A sloping operator console is laid on top of a sheet-steel cabinet and must be held and sealed all round. This part gives it something to be screwed to. s runs down the slope from the roof's edge, y across from the middle.

- Cabinet inside: y = ±198.5, s = 1 to 416.5, 1.5 mm steel. The 30° slope cuts roof edges of 18.5 mm and upright front corners of 48.5 mm inside radius.
- Console plate 2 mm above, on a foam seal, with M4 studs at s = 80, 200 and 320, y = ±184, and at s = 10.5 and 410.25, y = 0.
- To pass through: a screen, 190 × 336 mm, centred at s = 118, and two round wells, 100 mm across, at s = 352, y = ±90.
- A hand leaning on the console, 200 N.
- 200 a year.

What must pass through the middle leaves room only for a narrow frame. I cut it from 1.5 mm DC01, as thick as the cabinet's walls, and weld it in just below their sloping edge.

The outline fills the cabinet. Since the slope cuts the round edges at an angle, its corners are parts of ellipses, with half axes of 37 × 18.5 mm at the top and 56 × 48.5 mm at the front. A plain radius would leave gaps there.

The opening runs from s = 20 to 404 and is 344 mm wide. The screen clears it by 3 mm at the top and 4 mm at each side, and the wells by 2 mm at the bottom. That leaves lands of 26.5 mm at the sides, 19 mm at the top and 12.5 mm at the front, for the seal and eight 4.5 mm stud holes.

One laser cut makes the piece, without bends.

The model, in FreeCAD:

```python
"""Console ledge."""

import math
import FreeCAD as App
import Part
from FreeCAD import Vector

HOUSING_W = 400
HOUSING_EDGE = 20
SHEET_T = 1.5
FRONT_R = 50
CONSOLE_SLOPE = 30
LEDGE, LEDGE_OPENING, LEDGE_STUDS, LEDGE_Y = (1, 416.5), (20, 404, 344), (80, 200, 320), 184  # the frame that the console is screwed to, and its opening
M4_CLEAR = 4.5

SIDE_Y = HOUSING_W / 2
LEDGE_SPOTS = [(s, side * LEDGE_Y) for s in LEDGE_STUDS for side in (-1, 1)] + [((LEDGE[k] + LEDGE_OPENING[k]) / 2, 0) for k in range(2)]


t = SHEET_T

(start, end), (first, last, width), slope, y = LEDGE, LEDGE_OPENING, math.radians(CONSOLE_SLOPE), SIDE_Y - SHEET_T
start_r, end_r = HOUSING_EDGE - SHEET_T, FRONT_R - SHEET_T
start_length, end_length = start_r / math.sin(slope), end_r / math.cos(slope)

# elliptical corners, counterclockwise from the one at +x, +y
corners = [
    (Vector(end - end_length, y - end_r, 0), end_length, end_r),
    (Vector(start + start_length, y - start_r, 0), start_length, start_r),
    (Vector(start + start_length, start_r - y, 0), start_length, start_r),
    (Vector(end - end_length, end_r - y, 0), end_length, end_r),
]
arcs = [Part.ArcOfEllipse(Part.Ellipse(centre, length, r), k * math.pi / 2, (k + 1) * math.pi / 2).toShape()
        for k, (centre, length, r) in enumerate(corners)]
edges = []
for k, arc in enumerate(arcs):
    edges += [Part.makeLine(arcs[k - 1].lastVertex().Point, arc.firstVertex().Point), arc]
frame = Part.Face(Part.Wire(edges)).extrude(Vector(0, 0, t))


def upright_edges(shape, x):
    return [e for e in shape.Edges if e.BoundBox.ZLength > t and abs(e.CenterOfMass.x - x) < 0.01]


opening = Part.makeBox(last - first, width, t + 2, Vector(first, -width / 2, -1))
opening = opening.makeFillet(40, upright_edges(opening, last))
opening = opening.makeFillet(8, upright_edges(opening, first))

holes = [Part.makeCylinder(M4_CLEAR / 2, t + 2, Vector(hole_x, hole_y, -1)) for hole_x, hole_y in LEDGE_SPOTS]

result = frame.cut([opening] + holes)
Part.show(result)
```
